Beside each door opening of a robot's welded sheet-steel cabinet, the 1.5 mm skin needs an upright stiffener that doesn't visibly give when a hand pushes 100 N at mid-height. It stands between the cabinet's floor and top plates, 401 mm apart, against the skin's inner face; measured from the opening's edge, the door's catch plate needs a face to join at 12 mm, reaching 23.5 mm inward from the skin, and a round button cup behind the skin begins at 22.5 mm. The yearly need is 200.

Flat bar sawn to length does this; anything folded would only add work. I use S235, which welds to floor, top and skin, and is powder coated with the cabinet.

The bar is 5 × 25 mm and stands on edge to the skin. That way its second moment is 5 × 25³/12 = 6,510 mm⁴, 25 times that of the same bar laid flat. Held at both ends, it gives 100 × 401³/(48 × 210,000 × 6,510) = 0.1 mm under the push.

Its 25 mm depth also covers the catch plate's 23.5 mm, so the plate can be welded along its full length. With one face at 12 mm from the opening, the other lies at 17 mm and leaves 5.5 mm to the button cup. At 401 mm it fills the height between the plates, and so reaches both welds.

The model, in CadQuery:

```python
"""Jamb."""

import cadquery as cq

DECK_TOP = 700
DECK_T = 5
PLATE_T = 4
OPENING_Z = 490.5
JAMB = (5, 25)
SKIN_TOP = DECK_TOP - DECK_T
FRAME_TOP = SKIN_TOP - PLATE_T
FRAME_FLOOR = 2 * OPENING_Z - FRAME_TOP
UPRIGHT_L = FRAME_TOP - FRAME_FLOOR


def make_jamb():
    return cq.Workplane("XY").box(*JAMB, UPRIGHT_L, centered=(True, True, False))


result = make_jamb()
```
